- Carries the fixed end of a breaker's switching linkage. A latch holds it; once released, it lets the contacts open.
- Positions are (y, z) in mm from its pivot, a 3.5 mm pin, in the latched state: y toward the supply end, z out of the panel.
- Linkage pin, 3 mm, turning: (-12.5, -0.2). It pushes with 190 N, 12 mm from the pivot.
- Link stop, a 3 mm pin it carries: (-5.9, -7.3).
- Latch edge: (-27.3, 1.1). The load must throw it outward at a friction of 0.2.
- Tripping lifts the latch end by 17.5°. The latch edge must then stay out, 28.5 from the pivot.
- A 3.5 mm pin at (-2, -13) stops the trip.
- For reset, a 3 mm handle pin moves from (-12.9, 9.5) to (-20, 8.3) and must turn the cradle back 19°.
- Gap between links: 2.2 mm.
- 10,000 operations, indoors; 100,000 a year.

Everything the cradle does happens in one plane, so it is a flat stamping, 2 mm thick in the 2.2 mm gap. The latch, the handle pin and two pivots all rub on its cut edges. 16MnCr5, case hardened, gives these a hard skin over a tough core.

The latch carries about 190 × 12/27.4 = 83 N. The ledge under it slopes 15°; tan 15° is 0.27, above the friction of 0.2, so the load itself pushes the latch off. The latch overlaps the ledge by about 1.2 mm, and the ledge's outer corner is rounded only 0.15 mm to keep that bite.

Beyond the ledge the rim is an arc of 28.5 mm radius about the pivot. It holds the latch out at one distance until the ledge has passed back under it.

The horn's edge follows the handle pin's path, so the pin rides up it and turns the cradle 19°. A tail lands on the stop pin.

The part in build123d (millimetres):

```python
"""Cradle. The anchor pin rides up the horn to reset it. Its rim holds the latch open until the sloping ledge has passed under; its tail lands on the stop pin.
Drawn tripped, its latch end 17.5 degrees up from the latched state. Points are measured from the breaker's own origin; the finished piece has its pivot on the X axis."""

from math import atan2, cos, degrees, radians, sin
from build123d import *

CUT = Mode.SUBTRACT
PLAY = 0.1
LEVER_PIVOT, ANCHOR = Vector(157.5, 31), Vector(156.6, 58.5)
CRADLE_PIVOT, STOP_PIN, UPPER_LATCHED = Vector(169.5, 49), Vector(167.5, 36), Vector(157, 48.8)
LATCH_PIVOT = Vector(143.8, 57)
LATCH_EDGE = Vector(141, 50.5)
NOSE_SLOPE = 15
RESET = 15
LATCHED = 17.5
OVERSET = 19
LOCKED = -75.5
HOOKED = 10
LINK = 17.1
EYE = 6.2
BOSS_R = 3.8
PIN_D = 3
STAY_D = 3.5
CRADLE_T = 2


def heading(v):
    return degrees(atan2(v.Y, v.X))


def polar(r, angle):
    return Vector(r * cos(radians(angle)), r * sin(radians(angle)))


def swung(point, pivot, angle):
    return pivot + (Vector(point) - pivot).rotate(Axis.Z, angle)


UPPER_PIVOT = swung(UPPER_LATCHED, CRADLE_PIVOT, -LATCHED)
KNEE_STOP = UPPER_PIVOT + Vector(LINK / 2, (EYE + PIN_D) / 2).rotate(Axis.Z, LOCKED - LATCHED)


def outline(corners, r, holes=()):
    """A blank through corners (u, v) of radius r, or (u, v, own radius), less holes (centre, d)."""
    corners = [(c.X, c.Y) if isinstance(c, Vector) else c for c in corners]
    with BuildSketch() as blank:
        with BuildLine():
            FilletPolyline([c[:2] for c in corners], radius=[(*c, r)[2] for c in corners], close=True)
        make_face()
        for at, d in holes:
            with Locations(at):
                Circle(d / 2, mode=CUT)
    return blank.sketch


def plates(blank, starts, t, origin=Vector(), mode=Mode.ADD):
    """A side-view blank, t thick along X from each start, with its origin on the X axis."""
    extrude([(Plane.YZ.offset(x) * Pos(-origin) * blank).face() for x in starts], t, (1, 0, 0), mode=mode)


halfway, reset, beyond = (swung(swung(ANCHOR, LEVER_PIVOT, k * RESET), CRADLE_PIVOT, -k * OVERSET) for k in (0.5, 1, 1.4))
tip, tail = reset + polar(1, heading(beyond - halfway)), STOP_PIN + polar(STAY_D / 2, 15)
hook = swung(LATCH_EDGE, LATCH_PIVOT, HOOKED)
ledge = [swung(hook + polar(u, NOSE_SLOPE), CRADLE_PIVOT, -LATCHED) for u in (2, -5)]
back, top = CRADLE_PIVOT + Vector(BOSS_R, BOSS_R), UPPER_PIVOT.Y + 3.6
with BuildPart() as cradle:
    with BuildSketch(mode=Mode.PRIVATE) as blank:
        add(outline([tail + polar(2.2, 105), tail - polar(1, 105), (back.X, STOP_PIN.Y + 0.2, 1.5), (back.X, back.Y, 3), (162, top, 5), (ANCHOR.X, top, 0), (tip.X, tip.Y, 0),
                     *ledge, (136, LATCH_EDGE.Y - 2, 0), (145, LATCH_EDGE.Y - 2, 5), (159.5, 39.8, 3)], 0.6,
                    [(CRADLE_PIVOT, STAY_D + PLAY), (UPPER_PIVOT, PIN_D + PLAY), (KNEE_STOP, PIN_D - 0.05)]))
        SlotArc(Edge.make_three_point_arc(ANCHOR, reset, beyond), PIN_D, mode=CUT)
        with Locations(CRADLE_PIVOT):
            Circle((LATCH_EDGE - CRADLE_PIVOT).length, mode=Mode.INTERSECT)
        for corner, r in ((ledge[1], 0.15), (LATCH_EDGE, 0.8), (tip, 0.4)):
            fillet(blank.vertices().sort_by_distance(corner)[0], r)
    plates(blank.sketch, [-CRADLE_T / 2], CRADLE_T, CRADLE_PIVOT)

result = cradle.part
```
